- Gives a moulded insulating post an M5 thread in its end. One sits in each end of the post, on its axis, with the outer face flush.
- Post: BMC, 25 high, about 19 across. One end is bolted to a live bar, the other to earthed steel, so at least 2 mm of solid resin must stay between the two inserts, and 4 mm around each.
- Screws: M5, entering 7.8 mm at one end of the post and 6.8 at the other, tightened to 2.5 N m. Both ends take the same piece.
- In the mould it stands on a 4.1 mm pin, its outer face pressed on the pin's shoulder. Resin under pressure surrounds the rest.
- Pull in a short circuit: 319 N on the bar, 27.5 above the foot, tips the post about an edge 9.3 from the screw: 319 x 27.5 / 9.3 = 940 N.
- 8,000 a year.

Resin must stay out of the thread, and the thread must neither turn nor pull out. I turn the insert from hexagonal brass bar, which cuts freely and brings its own flats: 8 across, to take the 2.5 N m.

The hole is blind. It is tapped 9 deep, 1.2 more than the longer screw enters, and drilled 10.2 deep at 4.2 mm, which fits over the mould's pin. A floor of 0.8, left by a flat-bottomed drill, closes the inner end, and the pin's shoulder seals the outer one. At 11 long, two inserts leave 25 - 22 = 3 mm of resin between them.

A groove 2 wide and 7 in diameter runs round the middle. Its shoulder has about 17 mm², so the 940 N pull presses on the resin with 55 MPa. The groove still leaves 1 mm of brass outside the thread.

The flush outer face lets the screw clamp the plate or bar against brass, so tightening does not drag the insert out of the resin.

The model, in build123d:

```python
"""Insert. A grooved hexagon, so that it neither turns nor pulls out of the insulator. Its closed end keeps the resin out of the thread"""

from build123d import *

INSERT_FLATS, INSERT_LENGTH, INSERT_THREAD, INSERT_GROOVE_D, INSERT_GROOVE = 8, 11, 5, 7, 2
INSERT_TAPPED, INSERT_DRILLED = 9, 10.2  # depths of the blind hole
INSERT_CORE = 4.2  # its tapping size
ON = (Align.CENTER, Align.CENTER, Align.MIN)

with BuildPart() as insert:
    with BuildSketch():
        RegularPolygon(INSERT_FLATS / 2, 6, major_radius=False)
    extrude(amount=INSERT_LENGTH)
    with BuildSketch(Plane.XZ), Locations((INSERT_GROOVE_D / 2, INSERT_LENGTH / 2)):
        Rectangle(INSERT_FLATS, INSERT_GROOVE, align=(Align.MIN, Align.CENTER))
    revolve(axis=Axis.Z, mode=Mode.SUBTRACT)
    Cylinder(INSERT_CORE / 2, INSERT_DRILLED, align=ON, mode=Mode.SUBTRACT)
    Cylinder(INSERT_THREAD / 2, INSERT_TAPPED, align=ON, mode=Mode.SUBTRACT)

result = insert.part
```
